This member joins the two side frames of a rowing machine near the floor and carries the front foot of the centre frame. Its ends are welded to upright plates that open toward the rear by 10° each and stand 704 mm apart on the member's centreline. Measured from its middle, the centre frame's foot is held by M12 bolts at ±62 mm, each through an 18 mm spacer tube welded into the member, and 50 mm square footrest posts are welded on top at ±124 mm. The top face lies 77.5 mm above the floor, and the bolt heads and washers need 10 mm below the member. The foot presses down with 3.2 kN and forward with 1.7 kN, and each post presses down with 350 N and forward with 350 N. The gym is indoors and wiped daily; 300 are needed a year.

The member is a beam on two supports, with little height to spare. I use 75 × 50 × 3 box tube in S235, laid flat. At 50 high its underside is 27.5 above the floor, and the bolt heads end at 17.5. Stood on edge, the same tube would leave 2.5 and no room for them.

Between the bolts the moment is 1,600 × 290 + 350 × 228 = 544 N·m. At the bolt holes the section modulus is about 8,800 mm³, which gives 62 MPa. The forward push adds a moment of 850 × 290 + 350 × 228 = 326 N·m across the 75 mm width, where the modulus is about 14,000 mm³: 23 MPa more. Together that is 85 MPa at the corners, and S235 yields at 235.

The tube is sawn to 704 on its centreline with a 10° mitre at each end, so the rear side is the longer. Holes of 18.25 go through top and bottom for the spacer tubes. Each has a groove opening to 22, so that the weld can be ground flush under the centre frame's foot and the washers. Welding and powder coating follow. Without a vent, the spacer tubes and both end plates would seal the tube, and hot air would blow through the last weld. An 8 mm hole in the middle of the underside lets it out. It takes less from the section than the bolt holes do, so they remain the weakest place.

The model, in CadQuery:

```python
"""Front member.

The origin is the left end of the tube's axis, not its middle: x runs to the right, y forward, z up.
"""

from math import cos, radians, tan
import cadquery as cq

DEEP, THIN, WALL, CORNER = 75, 50, 3, 5
PLATE = 8
CRUSH_HOLE = 18.25
CRUSH_GROOVE = 22
VENT = 8  # lets the air out in welding
TRACK, SPLAY = 322, 10  # half the distance between the rails at the front; each turns outward
FRONT_X = 360
BASE_BOLTS = 124

INSIDE = THIN / 2 + PLATE
taper = tan(radians(SPLAY))
length = 2 * (TRACK + FRONT_X * taper - INSIDE / cos(radians(SPLAY)))


def bar(w, h, r):
    return (
        cq.Workplane("YZ", origin=(-DEEP, 0, 0))
        .rect(w, h)
        .extrude(length + 2 * DEEP)
        .edges("|X")
        .fillet(r)
    )


def box_section(w, h, wall, r):
    return bar(w, h, r).cut(bar(w - 2 * wall, h - 2 * wall, r - wall))


# plan view of the tube, mitred to meet both side frames
mitred = (
    cq.Workplane("XY")
    .polyline([
        (-DEEP * taper, -DEEP),
        (length + DEEP * taper, -DEEP),
        (length - DEEP * taper, DEEP),
        (DEEP * taper, DEEP),
    ])
    .close()
    .extrude(THIN, both=True)
)

crush_holes = (
    cq.Workplane("XY", origin=(length / 2, 0, 0))
    .rarray(BASE_BOLTS, 1, 2, 1)
    .circle(CRUSH_HOLE / 2)
    .extrude(THIN, both=True)
)

# through the underside only
vent = (
    cq.Workplane("XY", origin=(length / 2, 0, 0))
    .circle(VENT / 2)
    .extrude(-THIN)
)

result = (
    box_section(DEEP, THIN, WALL, CORNER)
    .intersect(mitred)
    .cut(crush_holes)
    .faces(">Z or <Z")
    .edges("%CIRCLE")
    .chamfer((CRUSH_GROOVE - CRUSH_HOLE) / 2)
    .cut(vent)
)
```
